- Shell of a robot joint: holds gear and motor, and joins the next body at a side branch.
- Datum: output axis z, from the output face; x along the branch.
- Gear and motor flanges: 110 mm diameter, clamped against a shoulder at z = 40.5 by twelve M4 screws on a 102 mm circle, from 15°; 3 mm pin at 180°. The motor behind is 90 mm across.
- Output seal: 112 mm diameter, z = 0.5 to 5.5.
- Branch axis at z = 67, end face at x = 88. It takes a 107 mm spigot, 19.5 mm deep, with an O-ring on a 1 mm smaller nose, twelve radial M5 screws 10 mm in, and a 4 mm pin at radius 48.5, toward +z and midway between two screws.
- Cap: 120 mm across, on a seam through z = 108, rising 20° toward the branch. Four M3 pillars at radius 51: seats at z = 117.5 (±45°) and 87.5 (±135°).
- Load: 204 N m peak, in torsion or bending at the branch. Wash-down.
- 800 a year.

A hollow T with three mouths and an inner shoulder needs a core, so I sand cast it in A356, heat treated to T6, and machine only the fits. The outside is painted against wash water.

The body is 120 mm across with 4.5 mm walls. At the row of radial screws, the weakest ring of the branch, 204 N m in bending gives about 6 MPa, so casting and stiffness govern the wall. A 7 mm blend joins branch and body.

The gear's shoulder is 10.5 mm thick, for the M4 threads. The socket narrows by 1 mm in diameter over its last 2.8 mm, behind a 15° ramp, so the O-ring passes the screw holes before it is squeezed. The countersinks sit 0.1 mm deeper than the spigot's threads and draw it onto the ledge. They lie in a shallow groove that a cover strip can fill. Cast bosses carry the four cap pillars, and small drilled cones at the output end and the branch serve as zero marks.

The part in CadQuery (millimetres):

```python
"""Large housing."""

import math
import cadquery as cq

GAP = 0.5  # running gap between a housing and what it turns
DRAW = 0.1  # a socket's countersinks lie so much deeper than the spigot's threads, and the cones draw the spigot onto its ledge
LEAD = 0.5  # lead-in chamfer
STOCK = 1.5  # on cast faces that are machined
CAST_CORNER = 2  # inside corners of castings
SEAM_SLANT = 20  # of the cap's seam
RING_LIP = 1.5
RING_GROOVE = 0.6
SEAL_STEP, SEAL_LENGTH, SEAL_RAMP = 0.5, 2.8, 15  # the O-ring's bore is narrower than the socket, so the ring passes the screw holes untouched
ZERO_MARK_D, ZERO_MARK_Z = 2.5, 6  # a drilled cone at the back of each housing and socket; a two-pin gauge drops into both at the joint's zero
LEDGE = 4.5  # floor of a socket
GEAR_PIN_GRIP = 4
SPACER_STUD = 5
CAP_BOSS_DROP = 12.4
CAP_BOSS_FLOOR = 2.4
LIMITER_SHANK = (4.5, 2.5)
PILLAR_BOSS_R = 3.5
PILLAR_BOSS_HEIGHT = 12
CLEARANCE = 5.5
SUNK_HEAD = 11.2  # ISO 10642
SUNK_BELOW = 0.4  # countersunk heads lie this far under the floor of the cover strip's groove

# outside: z runs from the housing's output face to its cap, x along the branch
radius, front, rear, branch, blend = 60, 67, 93, 88, 7
seam, wall, ring_width = 41, 4.5, 17
cap_screw_r = 51
# angle of each cap screw and the length of the pillar under it
pillars = ((45, 30), (135, 60), (225, 60), (315, 30))
pillar_seat_d = 12
# spigot and socket between modules
socket_r, socket_depth, ledge_r = 53.5, 19.5, 43
radial_count = 12
key_pin_d, key_r = 4, 48.5
# hat-type strain wave gear with crossed roller bearing
gear_d = 110
z_bearing, bearing_width, hat_thick = 10.5, 20, 3
gear_screw_d, gear_screw_r, gear_count = 4, 51, 12
seal_width, shoulder_thick = 5, 11
# motor
stator_d, carrier_wall, carrier_flange = 85, 2.5, 4

length = front + rear
branch_r = radius - 1
groove_r = branch_r - RING_GROOVE
seal_r = socket_r - SEAL_STEP
gear_r = gear_d / 2
carrier_r = stator_d / 2 + carrier_wall
z_hat = z_bearing + bearing_width
z_plate = z_hat + hat_thick
z_carrier = z_plate + hat_thick
z_seat = z_carrier + carrier_flange
z_shoulder = z_seat + shoulder_thick
z_cap_boss = length - CAP_BOSS_DROP
z_pillar = z_cap_boss + CAP_BOSS_FLOOR - LIMITER_SHANK[1]
radial_z = -RING_LIP - ring_width / 2  # of the radial screws, from a socket's end face
socket_origin = (branch, 0, front)


def chamfered(points):
    """Outline points (r, z); a third number breaks that corner by so much."""
    out = []
    for k, p in enumerate(points):
        if len(p) == 2:
            out.append(p)
            continue
        for q in (points[k - 1], points[(k + 1) % len(points)]):
            share = p[2] / math.dist(p[:2], q[:2])
            out.append((p[0] + (q[0] - p[0]) * share, p[1] + (q[1] - p[1]) * share))
    return out


def turn(points, plane="XZ", origin=(0, 0, 0)):
    """Revolves an outline (r, z) about the y axis of a plane."""
    return (
        cq.Workplane(plane, origin=origin)
        .polyline(chamfered(points))
        .close()
        .revolve(360, (0, 0, 0), (0, 1, 0))
    )


def around(r, angle, z=0):
    return (r * math.cos(math.radians(angle)), r * math.sin(math.radians(angle)), z)


def spaced(count):
    """Even angles that leave 0 degrees free for a pin."""
    return [(k + 0.5) * 360 / count for k in range(count)]


# The solid T with its blend, longer than the housing at front and rear
skin = (
    cq.Workplane(cq.Plane((0, 0, -10), xDir=(-1, 0, 0), normal=(0, 0, 1)))
    .circle(radius)
    .extrude(length + 20)
    .union(
        cq.Workplane(cq.Plane((0, 0, front), xDir=(0, 0, -1), normal=(1, 0, 0)))
        .circle(branch_r)
        .extrude(branch)
    )
    .edges()
    .filter(lambda e: e.geomType() not in ("LINE", "CIRCLE"))
    .fillet(blend)
)

# The cored inside, as cast, running on beyond the three mouths
beyond = 25
inner, neck = radius - wall, carrier_r + 1.2
floor = -socket_depth
branch_room = turn(
    [
        (0, -branch),
        (branch_r - wall, -branch),
        (branch_r - wall, floor - LEDGE, CAST_CORNER),
        (ledge_r, floor - LEDGE),
        (ledge_r, floor + STOCK),
        (seal_r - STOCK, floor + STOCK, CAST_CORNER),
        (seal_r - STOCK, beyond),
        (0, beyond),
    ],
    "ZX",
    socket_origin,
).cut(cq.Workplane("XY", origin=(0, 0, -5)).circle(radius).extrude(z_shoulder + 5))
room = (
    turn(
        [
            (0, -beyond),
            (gear_r - STOCK, -beyond),
            (gear_r - STOCK, z_seat - STOCK, CAST_CORNER),
            (neck, z_seat - STOCK),
            (neck, z_shoulder - 0.5),
            (inner, z_shoulder - 0.5, CAST_CORNER),
            (inner, length + beyond),
            (0, length + beyond),
        ]
    )
    .rotate((0, 0, 0), (0, 0, 1), 180)
    .union(branch_room)
)
for angle, pillar in pillars:  # bosses for the cap's pillars
    boss_end = inner - cap_screw_r + 1
    boss = (
        cq.Workplane(cq.Plane(around(cap_screw_r, angle, z_pillar - pillar + 1), xDir=around(1, angle), normal=(0, 0, 1)))
        .moveTo(0, PILLAR_BOSS_R)
        .lineTo(boss_end, PILLAR_BOSS_R)
        .lineTo(boss_end, -PILLAR_BOSS_R)
        .lineTo(0, -PILLAR_BOSS_R)
        .threePointArc((-PILLAR_BOSS_R, 0), (0, PILLAR_BOSS_R))
        .close()
        .extrude(-PILLAR_BOSS_HEIGHT)
    )
    room = room.cut(boss)

# The housing between its output face and the cap's seam
rise = 100 * math.tan(math.radians(SEAM_SLANT))
between = (
    cq.Workplane("XZ")
    .polyline([(-100, 0), (100, 0), (100, front + seam + rise), (-100, front + seam - rise)])
    .close()
    .extrude(100, both=True)
)
housing = skin.intersect(between).cut(room)

# Seats of the lip seal and the gear
seal = GAP + seal_width
housing = housing.cut(
    turn(
        [
            (0, 0),
            (gear_r + 1 + LEAD, 0),
            (gear_r + 1, LEAD),
            (gear_r + 1, seal),
            (gear_r + 0.3, seal),
            (gear_r, seal + 0.3),
            (gear_r, z_seat),
            (0, z_seat),
        ]
    )
).cut(turn([(radius - 0.6, 0), (radius + 0.2, 0), (radius + 0.2, 0.8)]))

# The socket: the O-ring's bore, the ramp, the fit and the lead-in
z_ramp = SEAL_LENGTH - socket_depth
housing = housing.cut(
    turn(
        [
            (0, -socket_depth),
            (seal_r, -socket_depth),
            (seal_r, z_ramp),
            (socket_r, z_ramp + SEAL_STEP / math.tan(math.radians(SEAL_RAMP))),
            (socket_r, -0.8),
            (socket_r + 0.8, 0),
            (socket_r + 1.8, 1),
            (0, 1),
        ],
        "ZX",
        socket_origin,
    )
)

# The cover strip's groove
housing = housing.cut(
    cq.Workplane("YZ", origin=(branch - RING_LIP - ring_width, 0, front))
    .circle(branch_r + 3)
    .circle(groove_r)
    .extrude(ring_width)
)

# The cap's pillars: flat seats and blind threads
pillar_hole = turn(
    [
        (0, -SPACER_STUD - 3.25),
        (1.25, -SPACER_STUD - 2.5),
        (1.25, -SPACER_STUD - 1.5),
        (1.5, -SPACER_STUD - 1.5),
        (1.5, 0),
        (pillar_seat_d / 2, 0),
        (pillar_seat_d / 2, 17),
        (0, 17),
    ]
)
for angle, pillar in pillars:
    housing = housing.cut(pillar_hole.translate(around(cap_screw_r, angle, z_pillar - pillar)))

# The gear's screws and pin
housing = housing.cut(
    cq.Workplane("XY", origin=(0, 0, z_seat - 0.3))
    .polarArray(gear_screw_r, 180 / gear_count, 360, gear_count)
    .circle(gear_screw_d / 2)
    .extrude(shoulder_thick + 1.4)
)
gear_pin_hole = turn(
    [
        (0, -0.3),
        (1.5, -0.3),
        (1.5, GEAR_PIN_GRIP),
        (1.45, GEAR_PIN_GRIP),
        (1.45, GEAR_PIN_GRIP + 0.5),
        (0, GEAR_PIN_GRIP + 0.5 + 0.3 * 2.9),
    ]
)
housing = housing.cut(gear_pin_hole.translate((-gear_screw_r, 0, z_seat)))

# The radial screws
sink_r = SUNK_HEAD / 2 + SUNK_BELOW
screw_depth = groove_r - socket_r + 1
radial_hole = turn(
    [
        (0, 0.3),
        (sink_r + 0.3, 0.3),
        (CLEARANCE / 2, CLEARANCE / 2 - sink_r),
        (CLEARANCE / 2, -screw_depth),
        (0, -screw_depth),
    ]
).translate((branch + radial_z - DRAW, 0, front + groove_r))
for angle in spaced(radial_count):
    housing = housing.cut(radial_hole.rotate((0, 0, front), (1, 0, front), angle))

# The clocking pin
housing = housing.cut(
    cq.Workplane("YZ", origin=(branch - socket_depth + 0.3, 0, front + key_r))
    .circle((key_pin_d + 0.05) / 2)
    .extrude(-(LEDGE + 1.3))
)

# The zero marks of the housing and of the socket
zero_mark = turn([(0, 0.3), (ZERO_MARK_D / 2, 0.3), (ZERO_MARK_D / 2, -0.2), (0, -0.2 - 0.3 * ZERO_MARK_D)])
housing = housing.cut(
    zero_mark.rotate((0, 0, 0), (0, 1, 0), -90).translate((-radius, 0, ZERO_MARK_Z))
).cut(
    zero_mark.rotate((0, 0, 0), (1, 0, 0), 180).translate((branch + radial_z, 0, front - groove_r))
)

result = housing
```
